Main body of a pneumatic tool changer's robot half; 1,500 a year. Datum: mating face z = 0, tool positive; millimetres.

1. Six 8 mm balls at z 5.3, every 60°, locked at radius 10.8, held captive. Tool bore: 26, 12 deep.
2. Cam head: 15.5. Bush: 14.04 nose, shoulder z −2.3. Spring: 20, seat z −2.3.
3. Piston: 25.85, sealed, stops at z −6 and −26.3.
4. Rear plate at z −24.5: register 26.74 × 2.7, O-ring 27 × 1.5, M2.5 screws (±7, ±16).
5. M6 cap screws: radius 20, 45° to the axes. Dowel: 6, (0, −20).
6. Pins: 4.02 × 6, (0, 20), (0, −24).
7. Valves: radius 21.75, at 18, 162, 198, 252, 288, 342°; seats 6.56, collars 5.95, O-rings 3 × 1.5 between them, balls 4.5, springs 4.3 to z −12.7.
8. Eight M5 fittings, 4 mm studs.
9. Module: seat y 20, step z −11, M3 screws (±7.75, 24).
10. Clamping 1,050 N; air 8 bar; humid.

Balls pressing on their holes for years need a hard surface, while the threads need a tough core. That points to 16MnCr5 with only the boss and ball holes case-hardened. The shape is mostly round, so it is turned from both ends, then milled and drilled; cylinder and pin holes are ground after hardening.

The cylinder is 26 mm. The 11 mm counterbores for the M6 heads come within 14.5 mm of the axis, so 1.5 mm of wall remains, or 1.3 mm at the grinding relief.

Each ball hole is 8.1 mm and narrows to 7.6 mm, which holds the ball. At the 16 mm cam bore, neighbouring holes would run into each other; a 17.6 mm relief there leaves blunt webs 0.8 mm wide.

The cylinder's mouth widens to 26.8 mm and narrows at 20°, so the piston's O-ring passes the unlock hole unsqueezed at assembly. The M5 ports have 4.5 mm of full thread for the 4 mm studs. Electroless nickel protects the bores and air ways from damp.

CAD program (CadQuery, mm):

```python
"""Body."""

from math import cos, radians, sin, sqrt, tan
import cadquery as cq

M2_5 = (2.5, 0.45, 2.05)
M3 = (3, 0.5, 2.5)
M5 = (5, 0.8, 4.2)
TAP_LEAD = 2.5  # pitches at a tap's tip that cut no full thread
TAP_ROOM = 1.5  # pitches of drilled hole under its tip
DRILL_POINT = 140
EDGE = 0.3  # broken edges and lead-ins
SMALL_EDGE = 0.2
BODY_D = 55
BODY_L = 24.5
FLAT_Y = 20  # the module's seat
FLAT_R = 9
STEP_Z = -11  # the step that the module's foot bears on
BOSS_D = 26
BOSS_H = 12
BOSS_R = 1.6
BOSS_ROOT_R = 0.4
BOSS_BORE = 16
BOSS_SINK = 0.5
BOSS_FLOOR_Z = 0.8
BOSS_RELIEF = (17.6, 4)  # blunts the webs between the ball holes: diameter and width
NOTCH_ANGLE = 238
NOTCH_W = 3
NOTCH_R = 25.8  # centre of its round end
NOTCH_DEPTH = 4
BOLT_CIRCLE = 40
BOLT_ANGLES = (45, 135, 225, 315)
BOLT_HOLE = 6.6  # for M6
COUNTERBORE_D = 11
COUNTERBORE_DEPTH = 9.5
DOWEL_AT = (0, -BOLT_CIRCLE / 2)
DOWEL_HOLE = (5.98, 9.5)  # reamed for a press fit: diameter and depth
DOWEL_DRILL = (5.8, 10.2)  # diameter and depth
CYLINDER_D = 26
CYLINDER_FLOOR_Z = -6
CYLINDER_RELIEF = (26.4, 1.5)  # at the floor, for the grinding wheel: diameter and width
CYLINDER_MOUTH = (26.8, -20)  # keeps the piston's O-ring off the edge of the unlock way: diameter and end
MOUTH_ANGLE = 20  # leads the O-ring into the bore
MOUTH_END_Z = CYLINDER_MOUTH[1] + (CYLINDER_MOUTH[0] - CYLINDER_D) / 2 / tan(radians(MOUTH_ANGLE))
SPRING_POCKET_D = 21
SPRING_POCKET_Z = -2.3
SPRING_POCKET_R = 0.5
REAR_GLAND_D = 30.4
GLAND_DEPTH = 1.2
BUSH_SEAT = 14
PLATE_SCREWS = [(x, y) for y in (16, -16) for x in (7, -7)]
PLATE_THREAD = 4.2  # of full thread, for a screw that enters 3.6
BALL_Z = 5.3
BALL_ANGLES = (90, 150, 210, 270, 330, 30)
BALL_HOLE_D = 8.1
BALL_MOUTH_D = 7.6
BALL_HOLE_END_R = 6.7  # inside the cam's bore
LIP_ROOT_R = 11.75
LIP_ANGLE = 30
LIP_END_R = LIP_ROOT_R + (BALL_HOLE_D - BALL_MOUTH_D) / 2 / tan(radians(LIP_ANGLE))
PIN_PLACES = [(0, 20), (0, -24)]
PIN_HOLE = 4  # ground after hardening
PIN_HOLE_DEPTH = 6.5
PIN_DRILL = (3.7, 7.2)  # diameter and depth
VALVE_R = 21.75
VALVE_ANGLES = (18, 162, 198, 252, 288, 342)
PORT_ANGLES = (20, 160, 200, 252, 288, 340)
PORT_HEADINGS = (20, 160, 200, 250, 290, 340)  # of their axes; the lower two lie square to the others and share their fixtures
PORT_Z = -17.5
DRIVE_PORTS = [(0, -8.5), (180, -20.5)]  # angle and height of the lock and the unlock port
DRIVE_WAY_OFFSETS = (1.2, -0.5)  # their ways lie so far toward the tool, outside the piston seal's travel
SPOT_D = 8.5
SPOT_DEPTH = 0.4
SPOT_R = BODY_D / 2 - SPOT_DEPTH
PORT_SINK = 0.15
PORT_THREAD = 4.5  # of full thread under the spot face, for a fitting's stud of 4
DRIVE_WAY_D = 1.5
SEAT_BORE = 6.5
SEAT_Z = -2.3  # its shoulder
SEAT_SINK = 0.5
VALVE_SEAL = (3, 1.5)
VALVE_SEAL_Z = SEAT_Z - GLAND_DEPTH / 2
VALVE_GLAND_D = 6
COLLAR_H = 1.3
COLLAR_BORE = 4.1  # at its lip, inside the O-ring's centre line
COLLAR_SLOPE = 20  # of the dovetail
COLLAR_Z = VALVE_SEAL_Z - GLAND_DEPTH / 2 / cos(radians(COLLAR_SLOPE)) + (sum(VALVE_SEAL) - COLLAR_BORE) / 2 * tan(radians(COLLAR_SLOPE)) - COLLAR_H
VALVE_BORE = 5.1
VALVE_FLOOR_Z = -12.7
VALVE_WAY_D = 2.5
FOOT_SCREWS = [(-7.75, 24), (7.75, 24)]


def polar(radius, angle):
    return radius * cos(radians(angle)), radius * sin(radians(angle))


def flat(points):
    """The locations of (x, y) points."""
    return [cq.Location(cq.Vector(x, y, 0)) for x, y in points]


def radial(angle, radius, z):
    """A location that faces outward at that angle, with its Y along the body's axis."""
    return cq.Location(cq.Plane(origin=(*polar(radius, angle), z), xDir=(*polar(1, angle + 90), 0), normal=(*polar(1, angle), 0)))


def pass_ports():
    """A location on each valve port's axis that faces outward, at its spot face."""
    places = flat([polar(SPOT_R, angle) for angle in PORT_ANGLES])
    return [place * radial(heading, 0, PORT_Z) for place, heading in zip(places, PORT_HEADINGS)]


def point_length(d):
    return d / 2 / tan(radians(DRILL_POINT / 2))


def tapped(size, full):
    """The (diameter, depth) steps that tap and drill leave in a blind hole with that length of full thread."""
    d, pitch, drill = size
    return (d, full + TAP_LEAD * pitch), (drill, full + (TAP_LEAD + TAP_ROOM) * pitch)


def turned(outline):
    """A solid of revolution about Z from (radius, z) corners; a third number rounds that corner."""
    points = [corner[:2] for corner in outline]
    section = cq.Sketch().polygon([*points, points[0]])
    for r, z, radius in (corner for corner in outline if len(corner) == 3):
        section = section.vertices(cq.selectors.NearestToPointSelector((r, z, 0))).fillet(radius).reset()
    return cq.Workplane("XZ").placeSketch(section).revolve(360, (0, 0, 0), (0, 1, 0))


def stepped_hole(*steps, sink, point=True):
    """The room of a hole that runs down from z = 0 in (diameter, depth) steps, with a chamfered mouth and the drill's point."""
    outline, top = [(0, 0), (steps[0][0] / 2 + sink, 0)], sink
    for d, depth in steps:
        outline += [(d / 2, -top), (d / 2, -depth)]
        top = depth
    return turned([*outline, (0, -top - point * point_length(steps[-1][0]))])


def placed(tool, locations):
    """Copies of a tool at those locations."""
    return tool.newObject([tool.val().moved(location) for location in locations])


rim, rear, boss, bore, seat, cylinder = BODY_D / 2, -BODY_L, BOSS_D / 2, BOSS_BORE / 2, BUSH_SEAT / 2, CYLINDER_D / 2
mouth, mouth_z, gland_z = CYLINDER_MOUTH[0] / 2, CYLINDER_MOUTH[1], rear + GLAND_DEPTH
run_out, run_out_z = CYLINDER_RELIEF[0] / 2, CYLINDER_FLOOR_Z - CYLINDER_RELIEF[1]
relief, relief_front, relief_rear = BOSS_RELIEF[0] / 2, BALL_Z + BOSS_RELIEF[1] / 2, BALL_Z - BOSS_RELIEF[1] / 2

# Rear length with the module's flat; full round and boss in front of the step
flat_x = sqrt(rim**2 - FLAT_Y**2)
body = (
    cq.Workplane("XY", origin=(0, 0, rear))
    .moveTo(flat_x, FLAT_Y)
    .threePointArc((0, -rim), (-flat_x, FLAT_Y))
    .close()
    .extrude(STEP_Z - rear)
    .edges("|Z")
    .fillet(FLAT_R)
    .faces("<Z")
    .edges()
    .chamfer(SMALL_EDGE)
)
front = turned([(0, STEP_Z), (rim, STEP_Z), (rim, -EDGE), (rim - EDGE, 0), (boss, 0, BOSS_ROOT_R), (boss, BOSS_H, BOSS_R), (0, BOSS_H)])
body = body.union(front.rotate((0, 0, 0), (0, 0, 1), 90))

# Cam bore, the bush's seat, spring pocket, cylinder with its wider mouth, and rear gland
body = body.cut(turned([
    (0, BOSS_H), (bore + BOSS_SINK, BOSS_H), (bore, BOSS_H - BOSS_SINK),
    (bore, relief_front), (relief, relief_front), (relief, relief_rear), (bore, relief_rear), (bore, BOSS_FLOOR_Z), (seat + EDGE, BOSS_FLOOR_Z), (seat, BOSS_FLOOR_Z - EDGE),
    (seat, SPRING_POCKET_Z + EDGE), (seat + EDGE, SPRING_POCKET_Z),
    (SPRING_POCKET_D / 2, SPRING_POCKET_Z, SPRING_POCKET_R), (SPRING_POCKET_D / 2, CYLINDER_FLOOR_Z + EDGE), (SPRING_POCKET_D / 2 + EDGE, CYLINDER_FLOOR_Z),
    (run_out, CYLINDER_FLOOR_Z), (run_out, run_out_z), (cylinder, run_out_z),
    (cylinder, MOUTH_END_Z), (mouth, mouth_z), (mouth, gland_z + SMALL_EDGE), (mouth + SMALL_EDGE, gland_z),
    (REAR_GLAND_D / 2, gland_z), (REAR_GLAND_D / 2, rear), (0, rear)]))

# Ball holes, narrowed at the mouth by a lip
ball_hole = turned([(0, BALL_HOLE_END_R), (BALL_HOLE_D / 2, BALL_HOLE_END_R), (BALL_HOLE_D / 2, LIP_ROOT_R), (BALL_MOUTH_D / 2, LIP_END_R),
                    (BALL_MOUTH_D / 2, boss + 1), (0, boss + 1)])
body = body.cut(placed(ball_hole, [radial(angle, 0, BALL_Z) for angle in BALL_ANGLES]))

# Mating face: bolt holes, valve bores, pin holes, the module's threads and the rim notch
bolt_hole = stepped_hole((COUNTERBORE_D, COUNTERBORE_DEPTH), (BOLT_HOLE, BODY_L), sink=SMALL_EDGE)
body = body.cut(placed(bolt_hole, flat([polar(BOLT_CIRCLE / 2, angle) for angle in BOLT_ANGLES])))
valve_hole = stepped_hole((SEAT_BORE, -SEAT_Z), (VALVE_GLAND_D, -COLLAR_Z), (VALVE_BORE, -VALVE_FLOOR_Z), (VALVE_WAY_D, -PORT_Z), sink=SEAT_SINK)
body = body.cut(placed(valve_hole, flat([polar(VALVE_R, angle) for angle in VALVE_ANGLES])))
body = body.cut(placed(stepped_hole((PIN_HOLE, PIN_HOLE_DEPTH), PIN_DRILL, sink=SMALL_EDGE), flat(PIN_PLACES)))
body = body.cut(placed(stepped_hole((M3[0], -STEP_Z), sink=SMALL_EDGE), flat(FOOT_SCREWS)))
notch = (
    cq.Workplane("XY")
    .pushPoints([polar(rim, NOTCH_ANGLE)])
    .slot2D(2 * (rim - NOTCH_R) + NOTCH_W, NOTCH_W, NOTCH_ANGLE)
    .extrude(-NOTCH_DEPTH)
)
body = body.cut(notch)

# Side ports: six pass air to the valves, two work the piston
drive_ports = [radial(angle, SPOT_R, z) for angle, z in DRIVE_PORTS]
drive_ways = [radial(angle, SPOT_R, z + offset) for (angle, z), offset in zip(DRIVE_PORTS, DRIVE_WAY_OFFSETS)]
spot = cq.Workplane("XY").circle(SPOT_D / 2).extrude(2 * SPOT_DEPTH)
body = body.cut(placed(spot, pass_ports() + drive_ports))
body = body.cut(placed(stepped_hole(*tapped(M5, PORT_THREAD), sink=PORT_SINK), pass_ports()))
body = body.cut(placed(stepped_hole(*tapped(M5, PORT_THREAD), sink=PORT_SINK, point=False), drive_ports))
drive_way = cq.Workplane("XY").circle(DRIVE_WAY_D / 2).extrude(-(SPOT_R - cylinder + 1))
body = body.cut(placed(drive_way, drive_ways))

# Rear face: the plate's threads and the dowel's hole
rearward = cq.Location(cq.Plane(origin=(0, 0, rear), xDir=(-1, 0, 0), normal=(0, 0, -1)))
plate_hole = stepped_hole(*tapped(M2_5, PLATE_THREAD), sink=SMALL_EDGE)
body = body.cut(placed(plate_hole, [rearward * place for place in flat(PLATE_SCREWS)]))
dowel_hole = stepped_hole(DOWEL_HOLE, DOWEL_DRILL, sink=EDGE)
body = body.cut(placed(dowel_hole, [rearward * place for place in flat([DOWEL_AT])]))

result = body
```
